A folding handle turns about an axle at each side of a robot. This round cap hides the axle, and on the left it is also the button that frees the handle's latch.

Datum: the axle's line, and the seat face in the handle's arm; outward is positive.

- Recess in the arm: 83 mm across from the seat outward, 10 mm deep to the arm's crown
- Below the seat: a 78 mm bore through a 3 mm wall
- Latch stem, 27 mm off the axle's line: a knurled head 13.3 mm across, from -1.1 to 3.7 with the cap in
- Travel: the stem moves 4 mm outward when latched; a press returns it against 15 N
- The stem's inner end slides in a close bore in the robot's frame, from -58.5 to -46.5
- The axle's end stays below -12
- Fingers press anywhere on the face
- Indoors, handled daily
- 6,000 a year, two per robot

Pressing anywhere on the face while the stem sits 27 mm off centre would tilt a plain disc. The cap therefore has a collar, 77.4 mm across, that slides in the arm's 78 mm bore. It reaches 7 mm below the seat, so with the cap 4 mm out it still fills the full 3 mm of wall.

The collar only takes the side force. With 0.6 mm of play in 3 mm of wall it could lean 5°, and 3.7° is enough to land the far edge on the seat with the stem still out. So the stem must hold the cap square, through its socket. At the far rim, 67 mm from the stem, side forces on collar and frame 50 mm apart, at a friction of 0.2, raise the press from 15 to 32 N: 2.1 N m on the socket.

It is injection moulded in PC-ABS. The face is 81 mm across in the 83 mm recess and domed to 10.5 mm, half a millimetre proud of the arm, so a thumb finds it. Its edge stays 0.3 mm off the seat when in.

A 16 mm boss inside takes the stem. Its tapered socket starts at the head's own 13.3 mm and tightens on the knurl, so the cap is simply pressed on. On the right that is enough. On the left it is not: over a depth of 4.8 mm, 2.1 N m presses on the socket's wall with up to 41 MPa, near the yield of PC-ABS, and daily use would work the cap loose. The left cap is therefore also bonded to the head with toughened two-part epoxy, which sees 3.2 MPa of shear at most. It has to be broken off and replaced when the axle is serviced. Behind the head the socket runs on at the same taper, to 13.1 mm at its floor, to keep the visible face from sinking. A 17 mm boss with a 12 mm bore would be 2.6 mm thick at its root on a face of 2.4 mm, where 60%, or 1.4 mm, is the usual limit, so a ring would show. This one is 1.4 mm thick there, and 2.1 N m bends it with 10 MPa. So wide a bore has no shoulder for the head, so three ribs along its wall, 1 mm thick, 1.5 mm high and 3.3 mm long, reach from the bore's floor to the head and stop it.

The model, in build123d:

```python
"""Arm cap."""

import math
from functools import cache
from build123d import *

CUT = Mode.SUBTRACT
WALL = 3
CAP_D, CAP_SEAT_X, CAP_BORE, CAP_COLLAR = 82, 201, 78, 7
YOKE_X = 170
LATCH_ARM = 27
LATCH_STEM = (8, 30, 6, 11)


def sin(degrees):
    return math.sin(math.radians(degrees))


def tan(degrees):
    return math.tan(math.radians(degrees))


def face_of(*corners):
    """A flat face through corners (x, y) or (x, y, radius)."""
    points, ends = [Vector(c[0], c[1]) for c in corners], []
    for k, corner in enumerate(corners):
        here, radius = points[k], corner[2] if len(corner) > 2 else 0
        before, after = (points[k - 1] - here).normalized(), (points[(k + 1) % len(points)] - here).normalized()
        half = before.get_angle(after) / 2
        reach = radius / tan(half)
        ends.append((here + before * reach, radius and here + (before + after).normalized() * (radius / sin(half) - radius), here + after * reach))
    edges = []
    for (start, middle, end), following in zip(ends, ends[1:] + ends[:1]):
        edges += [Edge.make_three_point_arc(start, middle, end)] if (end - start).length > 1e-6 else []
        edges += [Edge.make_line(end, following[0])] if (following[0] - end).length > 1e-6 else []
    face = Face(Wire(edges))
    return face if face.normal_at().Z > 0 else -face


def rod(d, z0, z1, at=(Location(),), mode=Mode.ADD, taper=0):
    """A round from z0 to z1 along the z of each place; it narrows toward z1 by taper."""
    with Locations(*(place * Pos(0, 0, z0) * Rot(0 if z1 > z0 else 180, 0, 0) for place in at)):
        length, align = abs(z1 - z0), (Align.CENTER, Align.CENTER, Align.MIN)
        if taper:
            Cone(d / 2, d / 2 - length * tan(taper), length, align=align, mode=mode)
        else:
            Cylinder(d / 2, length, align=align, mode=mode)


def turned(*corners, mode=Mode.ADD):
    """A body of revolution about z through corners (radius, z)."""
    revolve(Plane.XZ * face_of(*corners), Axis.Z, mode=mode)


LATCH_HOLE, LATCH_END = Pos(-LATCH_ARM, 0), YOKE_X - 0.1  # the stem's place off the axle's line; its shoulder's inner end, from the robot's middle, with the cap in


@cache
def make_arm_cap():
    """The left one is the latch's button. Its collar slides in the arm, and its socket is pressed on the knurled head of the latch's stem and bonded there. The right one is only pressed on."""
    r, collar, (stem, stem_l, *_) = CAP_D / 2 - 0.5, CAP_BORE / 2 - 0.3, LATCH_STEM
    mouth = LATCH_END + stem_l - CAP_SEAT_X
    head = mouth + 0.6 * stem  # outer end of the stem's head
    with BuildPart() as part:
        turned((r, 0.3), (r - 0.2, 9, 3), (0, 10.5), (0, 8), (collar - 2, 6.8, 1), (collar - 1.7, -CAP_COLLAR), (collar - 0.1, -CAP_COLLAR), (collar, 0.3))
        rod(16, 8, mouth, [LATCH_HOLE], taper=1)
        rod(1.66 * stem, mouth, 7, [LATCH_HOLE], CUT, 0.55)  # runs on behind the head, so that the boss is thin at its root
        fillet(part.edges(Select.LAST).sort_by(Axis.Z)[-1], WALL / 4)
        with BuildSketch(Plane.XY.offset(head)), Locations(LATCH_HOLE), PolarLocations(5.1, 3):  # ribs that stop the head
            Rectangle(2, 1, align=(Align.MIN, Align.CENTER))
        extrude(amount=7.5 - head, taper=-0.5)
    return part.part


result = make_arm_cap()
```
